- Sits under a floor-cleaning robot and keeps the fan's exhaust from blasting the floor or blowing forward into the brush chamber.
- Datum: centre of the exhaust openings, on the flat underside of the chassis, 112 mm above the floor.
- Exhaust: three slots, together 56 mm across and 42 mm fore and aft, about 1,600 mm² open. The air comes straight down from a 350 W fan.
- Fixing points: two M4 threads 42 mm ahead of the datum, 20 mm either side.
- Neighbour: a wheel mounting block begins 42 mm to the right. It runs from 3 to 51 mm behind the datum and hangs 45 mm down.
- Below: the wheel's axle sticks out of that block to 34 mm right of the datum, its top 35 mm below the chassis. The motor cable leaves the axle's end and runs on to the left at the same height.
- Air may leave to the sides and the rear.
- Load: air only. Dust, and the odd knock from litter.
- 1,500 a year.

A single strip with two square bends does it: a foot against the chassis, a wall down, and a floor running rearward under the slots. There is hardly any load, so 2 mm galvanised sheet is enough and needs no further finish.

The wall stands 29 mm ahead of the slots' centre and closes the way to the brush chamber. The floor hangs with a 26 mm gap and runs 40 mm past the last slot, so air has to turn level before it gets out.

At 76 mm wide it covers the slots by 10 mm each side and still leaves 4 mm to the wheel block. The open sides and rear add up to roughly 6,600 mm². The wheel block shades about 1,250 of that, which still leaves three times the slots, so the air slows down as it spreads.

The underside stays 84 mm above the floor, well clear of thresholds, and 7 mm above the end of the axle. Two 4.5 mm holes in the foot take the screws from below.

The part in CadQuery (millimetres):

```python
"""Exhaust baffle.

The origin lies on the floor under the middle of the robot; the nose points to -y, +x is the robot's left. The brief's datum is at (-50, 65, 112).
"""

import cadquery as cq

BASE_Z = 112
SHEET = 2
BEND_R = 2
OUTLET = (-50, 65)
BAFFLE, BAFFLE_Y, BAFFLE_SCREWS = (76, 28), (14, 36, 126), [(OUTLET[0] + x, 23) for x in (-20, 20)]
M4 = 4.5


def bends(*corners):
    """Selects the edges along x through the (y, z) corners."""
    a, b = [cq.selectors.NearestToPointSelector((OUTLET[0], y, z)) for y, z in corners]
    return a + b


(width, depth), (front, wall, rear) = BAFFLE, BAFFLE_Y
top, floor = BASE_Z, BASE_Z - depth
wall_front, wall_rear = wall - SHEET / 2, wall + SHEET / 2

baffle = (
    cq.Workplane("YZ", origin=(OUTLET[0], 0, 0))
    .polyline([
        (front, top),
        (wall_rear, top),
        (wall_rear, floor + SHEET),
        (rear, floor + SHEET),
        (rear, floor),
        (wall_front, floor),
        (wall_front, top - SHEET),
        (front, top - SHEET),
    ])
    .close()
    .extrude(width / 2, both=True)
)

# Inside and outside of the two bends
baffle = baffle.edges(bends((wall_front, top - SHEET), (wall_rear, floor + SHEET))).fillet(BEND_R)
baffle = baffle.edges(bends((wall_rear, top), (wall_front, floor))).fillet(BEND_R + SHEET)

screws = cq.Workplane("XY", origin=(0, 0, BASE_Z)).pushPoints(BAFFLE_SCREWS).circle(M4 / 2).extrude(-SHEET)

result = baffle.cut(screws)
```
